Two curved guard sheets have to become one stiff shell that a fitter can lift on and off in one piece. Your part joins them from behind, out of sight.

Both sheets are 1.5 mm DC01 steel, rolled to an inside radius of 238.5 mm, and stand from 25 to 283 mm above the datum, the underside of the robot's base. They meet edge to edge with a gap of 1.7 mm. Inside, the nearest moving part turns at a radius of 228 mm. The joint bears handling and the odd knock. Each robot has two such joints, so 600 pieces a year. Dust should not blow through the gap.

Screws would show outside and need threads in thin sheet, so I join the sheets by spot welding them to a strip behind the gap. The same 1.5 mm DC01 is right: equal thicknesses of equal steel weld evenly.

The strip is 60 mm wide. Less the gap, that leaves 29 mm under each sheet, ample for a row of welds and for some error in placing. It is cut flat and rolled to 238.5 mm on its outside, so it lies against both sheets without being pulled into shape. It runs from 28 to 280 mm, 3 mm short of the sheets at both ends, so it never shows past their edges, and it closes the gap to dust nearly all the way. It has no holes.

The part in CadQuery (millimetres):

```python
"""Seam strap."""

import math
import cadquery as cq

DRUM_R, DRUM_T, DRUM_LOW, DRUM_HIGH = 238.5, 1.5, 25, 283
STRAP_W = 60


def rolled(r, t, sweep, low, high):
    """Sheet rolled round the z axis, symmetric about +y."""
    return (
        cq.Workplane("XZ")
        .polyline([(r, low), (r + t, low), (r + t, high), (r, high)])
        .close()
        .revolve(sweep, (0, 0, 0), (0, 1, 0))
        .rotate((0, 0, 0), (0, 0, 1), 90 - sweep / 2)
    )


SEAM_SHEET = (DRUM_R - DRUM_T, DRUM_T, math.degrees(STRAP_W / DRUM_R), DRUM_LOW + 3, DRUM_HIGH - 3)

result = rolled(*SEAM_SHEET)
```
